- Holds the battery plug, GPS and two antennas at a quadcopter's tail, and takes the first knock on landing: 75 N upward.
- Datum: the deck midway between two posts; x forward, z up, mm. The posts, 5 across, stand at y = ±16 between the deck and a top plate at z = 42. The deck ends at x = -9.5.
- XT90 plug, 21 x 10.4 x 21.5, upright at x = -10.5 with its base at z = 24.5. Each broad face has a recess 13 wide, 6 high and 0.8 deep, from 2.5 above the base. Unplugging pulls 45 N.
- A keeper 34 wide, 2.8 thick and 17.5 high fills the gap from plug to posts. Its own key, 12.8 wide, 5.8 high and 0.7 deep, enters the plug's front recess.
- Two 12 AWG leads run forward from under the plug.
- GPS 25 x 25 x 8, facing the sky; SMA flange with holes 12.2 apart; T antenna with 3 mm arms.
- The frame's front rests on screw heads at z = -6.
- 500 a year; the printers take rigid filament only.

Everything here hangs on the two posts, so the holder is two sleeves with a block between them and a tail behind. The sleeves have 2 mm of wall and the top plate traps the block, so it needs no screws. It is printed upright in PETG, on supports, to keep the bores and plug pocket clean.

The bores are drawn at 4.96 mm and print smaller still. Stiff PETG could split there, so they are reamed to 5.

A square key on the pocket's back wall enters one recess of the plug. A tunnel 23 mm wide passes under the plug for the leads.

The GPS lies in a face sloping 23 degrees, pinched 0.2 mm a side by crush ribs. The SMA seat is above it. The T antenna's arms go up through a slit into eyes in two lips. With a 2 mm slit and 2.8 mm eyes they would have to snap in, and the lips cannot spring that far. Such a slit parts each lip into two jaws, at least 4.4 mm thick beside the eye and 6.9 mm long, and giving way by 0.5 mm strains a jaw by 1.5 x 4.4 x 0.5 / 6.9² = 6.9%, while PETG yields at about 4%. So the slit and the eyes are 3.2 mm wide, the arms pass freely, and a drop of neutral silicone holds each arm.

The heel reaches z = -11, below the screw heads, so it lands first. Its sole runs from 40 to 56 mm behind the posts; both the landing and the antenna's hold are to be tested.

The part in CadQuery (millimetres):

```python
"""Tail holder. Pushed down the rear posts; holds the battery plug, the GPS module and both antennas."""

import math
import cadquery as cq

TOP_T = 3
POST_D = 5
POST_L = 42
REAR_POST = (-126, 16)
TAIL_DROP = 11  # the holder's heel, below the deck
Z_DECK = TAIL_DROP
Z_TOP = Z_DECK + POST_L
PLUG_X = -136.5
PLUG_W, PLUG_T, PLUG_H = 21, 10.4, 21.5
PLUG_KEY = 3  # the bevels that key its polarity
PLUG_PROUD = 1  # over the top plate
GRIP_W, GRIP_H, GRIP_DEPTH = 13, 6, 0.8  # the finger recess in each broad face
GRIP_FROM = 2.5
Z_PLUG = Z_TOP + TOP_T + PLUG_PROUD - PLUG_H
PLUG_BASE = (PLUG_X - REAR_POST[0], Z_PLUG - Z_DECK)  # from the deck between the rear posts
SLEEVE_R = 4.5
SLEEVE_H = 35.5
SLEEVE_PRESS = 0.04  # the bores are drawn so much under the posts, print a further tenth small, and are reamed to size
BLOCK_BACK = [(-19.5, 16), (-17, 19.5)]
SHOULDER_HALF_W = 13
SHOULDER_FRONT_X = -3
LEAD_IN = 0.5  # at the post bores and the plug pocket
POCKET_PLAY = 0.2  # round the plug and its keeper
LEDGE = 1.5  # the plug stands on it
TUNNEL_W = 23  # for battery, GPS and antenna leads
HOLDER_WALL = 2.2  # round the hollows, which open downward
KEY_PLAY = 0.1
KEY_SHIFT = GRIP_DEPTH + POCKET_PLAY  # plug and keeper go in so far forward, and are then pushed back onto the keys
KEEPER_BACK_X = PLUG_BASE[0] + PLUG_T / 2
KEEPER_T = -POST_D / 2 - KEEPER_BACK_X
KEEPER_HALF_W = REAR_POST[1] + 1
TAIL_W = 35
TAIL_SLOPE = 23
TAIL_TIP = (-60.5, 11.7)  # where the sloping face starts
HEEL_X = -40
TAIL_UNDERSIDE = [(-56, 2.5, 4), (-60, -4.5, 4), (-57, -TAIL_DROP, 2), (HEEL_X, -TAIL_DROP, 1), (-31, 0, 3)]
T_BORE = (-50.5, -5.5)
T_BORE_D = 7.5
T_SLIT = 3.2  # the antenna's 3 mm arms pass freely, and silicone holds them
T_EYE_D, T_LIP_T = T_SLIT, 3
T_ROOM_W = 14
GPS_FROM = 4.5
GPS_L, GPS_W, GPS_DEPTH = 26, 25.5, 10
GPS_MODULE = (25, 8)  # standard 25 x 25 patch module: side, height
GPS_PINCH = 0.2  # by two crush ribs on each side
GPS_RIB_R, GPS_RIB_PITCH = 1, 14
GPS_FLOOR_TO = 27.5  # the floor stops short, and the module's lead drops through
UNDERCUT_FROM = 12
SIDE_SLOT = (26, -14.4)
SIDE_SLOT_SIZE = (13, 3.2)
SEAT_H = 4
SEAT_TOP_W = 22
SEAT_SHELF = 3.5
SEAT_CHANNEL_W = 7
SEAT_HOLES_AT = 38
SEAT_HOLE_PITCH, SEAT_HOLE_D = 12.2, 2.6
SEAT_R, SEAT_CROWN_R = 1, 6
SMA_D = 6.5  # standard SMA hole
FROM_BACK = (False, True, False)


def both_sides(x, y):
    return [(x, y), (x, -y)]


def with_right_half(corners):
    """A whole outline from its left half."""
    return corners + [(x, -y, *r) for x, y, *r in reversed(corners) if y]


def turned(corners, angle, to=(0, 0)):
    """Corners turned about their origin, which then goes to the given point."""
    c, s = math.cos(math.radians(angle)), math.sin(math.radians(angle))
    return [(to[0] + x * c - y * s, to[1] + x * s + y * c, *r) for x, y, *r in corners]


def rounded(corners):
    """A sketch through the corners, each rounded by its own radius if it has one."""
    points = [corner[:2] for corner in corners]
    sketch = cq.Sketch().polygon(points + points[:1])
    for x, y, *own in corners:
        if own and own[0]:
            sketch = sketch.reset().vertices(cq.selectors.NearestToPointSelector((x, y, 0))).fillet(own[0])
    return sketch.reset()


def plug_corners(grow=0):
    """The plug's keyed section, its long side along y, from the front left corner round by the rear."""
    t, w = PLUG_T / 2 + grow, PLUG_W / 2 + grow
    key = PLUG_KEY + grow * math.tan(math.radians(22.5))
    return [(t, w), (-t, w), (-t, key - w), (key - t, -w), (t - key, -w), (t, key - w)]


KEY = (GRIP_DEPTH - KEY_PLAY, GRIP_W - 2 * KEY_PLAY, GRIP_H - 2 * KEY_PLAY)  # deep, wide, high

post_y, back_x = REAR_POST[1], BLOCK_BACK[0][0]
plug_x, plug_z = PLUG_BASE
slope_cos, slope_sin = math.cos(math.radians(TAIL_SLOPE)), math.sin(math.radians(TAIL_SLOPE))
run = (back_x - TAIL_TIP[0]) / slope_cos
gps_to = GPS_FROM + GPS_L
slope = cq.Plane(origin=(TAIL_TIP[0], 0, TAIL_TIP[1]), xDir=(slope_cos, 0, slope_sin), normal=(-slope_sin, 0, slope_cos))
plan = rounded(with_right_half(BLOCK_BACK + [(SLEEVE_R, post_y + SLEEVE_R, SLEEVE_R)]))


def on_slope(*corners):
    return turned(corners, TAIL_SLOPE, TAIL_TIP)


# block, with sloping shoulders round the plug
holder = cq.Workplane("XY").placeSketch(plan).extrude(POST_L)
for side in (1, -1):
    edge = side * (SHOULDER_HALF_W + POST_L - SLEEVE_H)
    holder = holder.cut(
        cq.Workplane("YZ")
        .polyline([(side * SHOULDER_HALF_W, POST_L), (edge, SLEEVE_H), (2 * edge, SLEEVE_H), (2 * edge, POST_L)])
        .close()
        .extrude(-back_x, both=True)
    )
holder = holder.cut(
    cq.Workplane("XY", origin=(SHOULDER_FRONT_X, 0, SLEEVE_H)).box(2 * SLEEVE_R, 2 * TAIL_W, POST_L, centered=FROM_BACK)
)

# tail
slot_l, slot_w = SIDE_SLOT_SIZE
tail = (
    rounded([(*TAIL_TIP, 2.5), *TAIL_UNDERSIDE, (back_x + HOLDER_WALL, 0, 0), *on_slope((run + HOLDER_WALL, 0, 0))])
    .push([T_BORE])
    .circle(T_EYE_D / 2, mode="s")
    .reset()
    .push([(T_BORE[0], T_BORE[1] - TAIL_DROP / 2)])
    .rect(T_SLIT, TAIL_DROP, mode="s")
    .reset()
    .push(on_slope(SIDE_SLOT))
    .slot(slot_l - slot_w, slot_w, angle=TAIL_SLOPE, mode="s")
    .reset()
)
holder = holder.union(cq.Workplane("XZ", origin=(0, TAIL_W / 2, 0)).placeSketch(tail).extrude(TAIL_W))

# T antenna: the bore from each side as far as its lip, and the room for hub and lead
for side in (1, -1):
    holder = holder.cut(
        cq.Workplane("XZ", origin=(0, -side * (T_ROOM_W / 2 + T_LIP_T), 0))
        .moveTo(*T_BORE)
        .circle(T_BORE_D / 2)
        .extrude(side * TAIL_W / 2)
    )
holder = holder.cut(
    cq.Workplane("XY", origin=(T_BORE[0] - T_BORE_D / 2, 0, -TAIL_DROP)).box(
        HEEL_X - T_BORE[0] + T_BORE_D / 2, T_ROOM_W, TAIL_DROP + T_BORE[1] + T_BORE_D / 2, centered=FROM_BACK
    )
)

# antenna seat: two cheeks that carry the SMA flange, with a channel for its lead between them
cheek = [(SEAT_CHANNEL_W, 0, 0), (TAIL_W, 0, 0), (SEAT_TOP_W, SEAT_H, SEAT_CROWN_R), (SEAT_CHANNEL_W, SEAT_H, SEAT_R)]
seat_plane = cq.Plane(origin=slope.toWorldCoords((gps_to, 0, 0)), xDir=slope.yDir, normal=slope.xDir)
for side in (1, -1):
    holder = holder.union(
        cq.Workplane(seat_plane)
        .placeSketch(rounded([(side * width / 2, height, r) for width, height, r in cheek]))
        .extrude(run - gps_to + SEAT_H / 2)
    )
holder = holder.cut(
    cq.Workplane(slope)
    .transformed(offset=(SEAT_HOLES_AT, 0, SEAT_H))
    .pushPoints([(0, 0)])
    .circle(SMA_D / 2)
    .pushPoints(both_sides(0, SEAT_HOLE_PITCH / 2))
    .circle(SEAT_HOLE_D / 2)
    .extrude(-(SEAT_H + SEAT_SHELF))
)

# GPS pocket with its crush ribs, and the room for its lead under the seat
gps_pocket = rounded(with_right_half([(GPS_FROM, GPS_W / 2, 2), (gps_to, GPS_W / 2, 0)]))
holder = holder.cut(cq.Workplane(slope).placeSketch(gps_pocket).extrude(-GPS_DEPTH))
rib_y = GPS_MODULE[0] / 2 - GPS_PINCH + GPS_RIB_R
rib = (
    cq.Workplane("XZ")
    .polyline([(0, 0), (GPS_RIB_R, 0), (GPS_RIB_R, GPS_MODULE[1]), (0, GPS_DEPTH)])
    .close()
    .revolve(360, (0, 0, 0), (0, 1, 0))
    .val()
)
holder = holder.union(
    cq.Workplane(slope)
    .transformed(offset=(GPS_FROM + GPS_L / 2, 0, -GPS_DEPTH))
    .rarray(GPS_RIB_PITCH, 2 * rib_y, 2, 2)
    .eachpoint(lambda loc: rib.moved(loc), True)
)
under_floor = -GPS_DEPTH - HOLDER_WALL
shelf_end = SEAT_HOLES_AT + SMA_D / 2 + LEAD_IN
roof = on_slope((UNDERCUT_FROM, under_floor), (GPS_FLOOR_TO, under_floor), (GPS_FLOOR_TO, -GPS_DEPTH), (gps_to, -GPS_DEPTH),
                (gps_to, -SEAT_SHELF), (shelf_end, -SEAT_SHELF))
holder = holder.cut(
    cq.Workplane("XZ")
    .polyline(roof + [(back_x, roof[-1][1]), (back_x, -TAIL_DROP), (roof[0][0], -TAIL_DROP)])
    .close()
    .extrude(TAIL_W / 2 - HOLDER_WALL, both=True)
)

# the block's hollow: full width under the plug's seat, and a well on each side of it
inside_x, inside_y = BLOCK_BACK[1][0], BLOCK_BACK[1][1] - HOLDER_WALL
well_y = PLUG_W / 2 + POCKET_PLAY + HOLDER_WALL
hollow = [(back_x, TUNNEL_W / 2), (inside_x, TUNNEL_W / 2), (inside_x, inside_y, HOLDER_WALL), (-SLEEVE_R, inside_y),
          (-SLEEVE_R, TUNNEL_W / 2, SLEEVE_R), (SLEEVE_R, TUNNEL_W / 2)]
holder = holder.cut(cq.Workplane("XY").placeSketch(rounded(with_right_half(hollow))).extrude(plug_z - HOLDER_WALL))
well_x = inside_x + HOLDER_WALL
holder = holder.cut(
    cq.Workplane("XY")
    .pushPoints(both_sides(well_x, (inside_y + well_y) / 2))
    .box(KEEPER_BACK_X - HOLDER_WALL - well_x, inside_y - well_y, SLEEVE_H - HOLDER_WALL, centered=FROM_BACK)
)

# plug pocket, which runs forward into the keeper's slot; a web ties the sleeves in front of it
slot_l = KEEPER_T + KEY_SHIFT
pocket_origin = (plug_x + POCKET_PLAY, 0, plug_z)
pocket = (
    cq.Workplane("XY", origin=pocket_origin)
    .polyline(plug_corners(POCKET_PLAY))
    .close()
    .extrude(PLUG_H)
    .union(cq.Workplane("XY", origin=pocket_origin).box(PLUG_T / 2, PLUG_W + 2 * POCKET_PLAY, PLUG_H, centered=FROM_BACK))
    .union(
        cq.Workplane("XY", origin=(KEEPER_BACK_X, 0, plug_z)).box(
            slot_l, 2 * (KEEPER_HALF_W + POCKET_PLAY), PLUG_H, centered=FROM_BACK
        )
    )
)
holder = holder.cut(pocket)
rim = cq.selectors.BoxSelector(
    (back_x + LEAD_IN, LEAD_IN - well_y, POST_L - 1), (KEEPER_BACK_X - LEAD_IN, well_y - LEAD_IN, POST_L + 1)
)
holder = holder.faces(">Z").edges(rim).chamfer(LEAD_IN)
holder = holder.cut(
    cq.Workplane("XY", origin=(KEEPER_BACK_X + slot_l + HOLDER_WALL, 0, 0)).box(SLEEVE_R, TUNNEL_W, POST_L, centered=FROM_BACK)
)
holder = holder.union(
    cq.Workplane("XY", origin=(plug_x - PLUG_T / 2, 0, plug_z + GRIP_FROM + KEY_PLAY)).box(*KEY, centered=FROM_BACK)
)
holder = holder.cut(
    cq.Workplane("XY", origin=(plug_x + KEY_SHIFT / 2, 0, plug_z - HOLDER_WALL)).box(
        PLUG_T - 2 * LEDGE + KEY_SHIFT, PLUG_W - 2 * LEDGE, HOLDER_WALL, centered=(True, True, False)
    )
)

# post bores
bore_r = (POST_D - SLEEVE_PRESS) / 2
bore = (
    cq.Workplane("XZ")
    .polyline([(0, 0), (bore_r + LEAD_IN, 0), (bore_r, LEAD_IN), (bore_r, POST_L), (0, POST_L)])
    .close()
    .revolve(360, (0, 0, 0), (0, 1, 0))
)
for x, y in both_sides(0, post_y):
    holder = holder.cut(bore.translate((x, y, 0)))

result = holder
```
